Twenty thousand times a year we need the part that displaces the air in a 120 µL pipette, moving that volume in a 12.5 mm stroke. It hangs from a spindle whose lower face has an M2.5 x 0.45 hole, 5.7 mm deep, opening in a 90° cone 4.1 mm across; measured down from that face in its home position, a fixed, greased O-ring of 3.5 x 1.5 mm sits between 27.4 and 29.5 mm, and the cylinder, at least 3.7 mm in bore, closes in at 61 mm. The spindle rises 14 mm and sinks 13 mm from home at about 10 mm/s, against an estimated 1.6 N of seal drag; sample vapour reaches the part, and users must get it out from below with a screwdriver at most and autoclave it at 121 °C for 20 minutes.

Volume sets the diameter: 120 µL over 12.5 mm needs 9.6 mm², which is 3.5 mm across. An error of 0.01 mm there changes the volume by 0.6%, and the seal runs on the same surface. So the rod is turned, then ground to size and polished. Stainless 316 stands the vapour and the autoclave.

Length is bounded at both ends of the travel. With the spindle fully up, the O-ring's room ends 43.5 mm below the spindle's face, and the full diameter reaches 44.7 mm. With the spindle fully down, the tip stops 1.3 mm before the cylinder closes in.

A 45° shoulder under the M2.5 stud seats in the spindle's cone and centres the rod, which a thread alone would not do. A relief behind the thread lets that shoulder seat.

The free end tapers to 2.3 mm over 2 mm, so it enters the O-ring without cutting it. The screwdriver slot is 0.8 mm deep and lies wholly in this taper, where its edges cannot reach the seal.

The part in FreeCAD (millimetres):

```python
"""Piston, stud up. Built on the cone that centres it in the spindle: Z = 0 is the cone's wide end, which seats 0.3 mm above the spindle's lower face; the screwdriver's slot lies inside the lead-in, clear of the seal."""

import FreeCAD as App
import Part
from FreeCAD import Vector

PISTON_D = 3.5
STUD_D = 2.5
STUD_L = 4.6
STUD_RELIEF = (1.9, 1.6)
PISTON_L, PISTON_LEAD_IN, PISTON_SLOT = 47, (0.6, 2), (1, 0.8)


def turned(*points):
    """A round body about Z from its outline as (radius, height)."""
    outline = [Vector(x, 0, z) for x, z in points]
    face = Part.Face(Part.makePolygon(outline + outline[:1]))
    return face.revolve(Vector(0, 0, 0), Vector(0, 0, 1), 360)


r, stud, (lead_r, lead_l), (relief_d, relief_l) = PISTON_D / 2, STUD_D / 2, PISTON_LEAD_IN, STUD_RELIEF
part = turned((0, -PISTON_L), (r - lead_r, -PISTON_L), (r, lead_l - PISTON_L), (r, 0), (relief_d / 2, r - relief_d / 2), (relief_d / 2, relief_l), (stud, relief_l),
              (stud, STUD_L - 0.3), (stud - 0.3, STUD_L), (0, STUD_L))
slot_w, slot_h = PISTON_SLOT
slot = Part.makeBox(PISTON_D, slot_w, slot_h, Vector(-r, -slot_w / 2, -PISTON_L))

result = part.cut(slot)
Part.show(result)
```
